Between a robot's lower skirt and its narrower waist there is a horizontal step to close. The step also carries the skirt and the waist's wall.

Datum: the robot's middle, x lengthwise. The skirt's wall is 2 mm thick and 1300 × 920 outside; each end is flat over 424, then swept back 18° to R90 corners. The waist's wall is also 2 mm, an octagon 1032 × 776 outside with corners cut 108 each way, and stands on your part.

Eight frame pillars, 16 mm across with M8 threads, stand at (±360, ±368) and (±474, ±170). A 13 mm hexagon spacer screws into each from above, clamps your part and carries the upper body, about 30 kg in all. The welded skirt is lowered over them.

Each drive wheel's outer face is at y = 378, within x = ±100. For a wheel change it must first move 6 mm outward. Dry indoor use, 150 a year.

One flat ring of 2 mm DC01, laser-cut in one piece, holds skirt and waist to each other's shape while they are welded.

Outside it fits within the skirt's wall. Inside it reaches 2 mm past the waist wall's inner face, which leaves an edge for a weld.

Beside the drive wheels that edge would be at y = 384, just where the wheel's face arrives when it is drawn off. Over 216 mm of length it is cut back to 386, flush with the waist, and the wheel passes with 2 mm to spare.

All eight pillars stand inside the waist, so a rounded tab 32 mm wide reaches in over each. The spacer clamps the tab on the pillar, and the body's weight goes straight down without bending the sheet. The holes are 10.5 mm for M8 studs, because a welded skirt never matches eight pillars exactly.

CAD program (build123d, mm):

```python
"""Ledge."""

import math
from functools import cache
from build123d import *

LENGTH, WIDTH = 1300, 920
NOSE, SWEEP = 424, 18  # flat middle of each end, and the angle of the facets beside it
CORNER_R, CREASE_R = 90, 30
SKIN = 2
CORNER_X = LENGTH / 2 - (WIDTH - NOSE) / 2 * math.tan(math.radians(SWEEP))
CORNER_HALF = (90 - SWEEP) / 2
WAIST_L = 1032
WAIST_W = 776
WAIST_CUT = 108
RAIL_Y = 210
HOOD_L = 216
BODY_TAB = 32
BODY_HOLE = 10.5
PILLARS = [(sx * x, sy * y) for x, y in ((360, 368), (474, 170)) for sx in (-1, 1) for sy in (-1, 1)]
UP = (Align.CENTER, Align.CENTER, Align.MIN)


@cache
def plan(off=0):
    """The body's outline, grown by off."""
    x, y = LENGTH / 2 + off, WIDTH / 2 + off
    crease = NOSE / 2 + off * math.tan(math.radians(SWEEP / 2))
    corner = CORNER_X + off * math.tan(math.radians(CORNER_HALF))
    with BuildSketch() as outline:
        Polygon((x, -crease), (x, crease), (corner, y), (-corner, y), (-x, crease), (-x, -crease), (-corner, -y), (corner, -y), align=None)
        fillet([v for v in outline.vertices() if abs(v.Y) > y - 1], CORNER_R + off)
        fillet([v for v in outline.vertices() if abs(v.X) > x - 1], CREASE_R + off)
    return outline.sketch


@cache
def waist(off=0):
    """The waist's octagon, grown by off."""
    x, y, cut = WAIST_L / 2 + off, WAIST_W / 2 + off, WAIST_CUT + off * (2 - math.sqrt(2))
    with BuildSketch() as outline:
        Polygon((x, cut - y), (x, y - cut), (x - cut, y), (cut - x, y), (-x, y - cut), (-x, cut - y), (cut - x, -y), (x - cut, -y), align=None)
        fillet(outline.vertices(), max(2 * SKIN + off, SKIN))
    return outline.sketch


@cache
def waist_ring():
    """The sheet between the outer wall and the waist, with a tab over each pillar."""
    with BuildSketch() as ring:
        add(plan(-SKIN))
        add(waist(-2 * SKIN), mode=Mode.SUBTRACT)
        for x, y in PILLARS:
            outward = 90 * math.copysign(1, y) if abs(y) > RAIL_Y else 90 - 90 * math.copysign(1, x)
            with Locations(Pos(x, y) * Rot(0, 0, outward) * Pos(BODY_TAB, 0)):
                SlotCenterToCenter(2 * BODY_TAB, BODY_TAB)
        with Locations(*PILLARS):
            Circle(BODY_HOLE / 2, mode=Mode.SUBTRACT)
    return ring.sketch


with BuildPart() as ledge:
    extrude(waist_ring(), amount=SKIN)
    Box(HOOD_L, WAIST_W - 2 * SKIN, SKIN, align=UP, mode=Mode.SUBTRACT)  # flush with the waist, where the wheels come off

result = ledge.part
```
